- Links a drone's push button to the two bolts that latch its front rotor pods.
- Millimetres from the body's middle; z from the shell's underside.
- Input: two wedges under the button, at x ±1.8 to 2.7, press at y −3.9, z 5.85, and drive this part 1.25 toward +y. They also push down.
- Output: pull each bolt's stud, x ±15.9 to 18.3, outer face at y −29.5, z 6.3 to 7.4. Either bolt must go back alone by 1.3; its next stud starts at y −31.75.
- Guides: notches at x ±18.35 to 20.45, floor z 6.55, at y −15.6 to −16.5 and −23.7 to −24.6.
- Lid above at z 7.7; circuit board below at z 3.2. A switch fills x ±1.5 up to z 4.4. The button's underside sinks to z 6.0 when pressed. Toward +y, a lithium cell in its film starts at y −1.625 and reaches up to z 6.05.
- Another slider crosses above z 6.6 between y −9.7 and −5.7; within x ±0.55 it reaches the board.
- Bolt springs resist with 0.3 N each.
- 50,000 a year, no grease.

Two bolts far apart must follow one push on the middle line, so the part is a U: a cross bar, two arms 1.8 mm wide in the guides, and a finger at each arm's end. It is 0.9 mm thick, from z 6.6 to 7.5.

The fingers, 0.9 mm wide, only push the studs from outside. The space left before the next stud is 31.75 − 29.55 − 0.9 = 1.3 mm, so a closing pod drives its own bolt back and leaves the slider alone.

The other slider blocks the direct way to the wedges. Two stems therefore dip below it, between z 4.7 and 5.85, and carry toes that reach in behind the wedges, clear of the switch. Drawn by 1.25, toes and feet end at y −1.85, 0.2 mm short of the cell's film.

The wedges press down as well as back. Feet right beside the toes, 0.05 mm above the board, take that load; without them the long stems would bend. Injection-moulded acetal slides dry on the shell and the board.

CAD program (CadQuery, mm):

```python
"""Front slider."""

import cadquery as cq

TOE = (-3.9, 5.85)  # y and z of the edge on which the slider takes its wedge
SLIDER_Z = 6.6
SLIDER_T = 0.9
TRAVEL = 1.4
REST_GAP = 0.05
BAR_Y, ARM_X, SHOULDER_W, FINGER_W = (12, 15.6), (18.5, 20.3), 0.9, 0.9
TOE_X, TOE_W, TOE_Z, STEM_X, FOOT_L = 1.6, 0.8, 4.9, (2.95, 4.15), 1.5
BOLT_X = (15.9, 18.3)
BOLT_TAIL = 28.7
STUD_L = 0.8
COIL_SEAT = 24.6
BOARD_Z, BOARD_T = 2.4, 0.8
BOARD_TOP = BOARD_Z + BOARD_T


def along_x(points, x0, x1):
    """A (y, z) profile from x0 to x1."""
    return cq.Workplane("YZ").workplane(offset=x0).polyline(points).close().extrude(x1 - x0)


foot = BOARD_TOP + REST_GAP
toe_y, toe_z = TOE
finger, shoulder = BOLT_TAIL + STUD_L + REST_GAP, COIL_SEAT + TRAVEL
half = [
    (ARM_X[1], -BAR_Y[0]),
    (ARM_X[1], -shoulder),
    (ARM_X[1] + SHOULDER_W, -shoulder),
    (ARM_X[1] + SHOULDER_W, -finger - FINGER_W),
    (BOLT_X[0], -finger - FINGER_W),
    (BOLT_X[0], -finger),
    (ARM_X[0], -finger),
    (ARM_X[0], -BAR_Y[1]),
]
bar = (
    cq.Workplane("XY")
    .workplane(offset=SLIDER_Z)
    .polyline(half + [(-x, y) for x, y in reversed(half)])
    .close()
    .extrude(SLIDER_T)
)

# two stems pass under the other slider, to toes behind the two wedges
back, root = toe_y + TOE_W, -BAR_Y[0] - 1.2
stem = along_x(
    [
        (back, foot),
        (back, toe_z),
        (-BAR_Y[0], toe_z),
        (-BAR_Y[0], SLIDER_Z),
        (root, SLIDER_Z),
        (root, TOE_Z - 0.2),
        (back - FOOT_L, TOE_Z - 0.2),
        (back - FOOT_L, foot),
    ],
    *STEM_X,
)
toe = along_x([(toe_y, TOE_Z), (back, TOE_Z), (back, toe_z), (toe_y, toe_z)], TOE_X, STEM_X[0])
stem = stem.union(toe)

result = bar.union(stem).union(stem.mirror("YZ"))
```
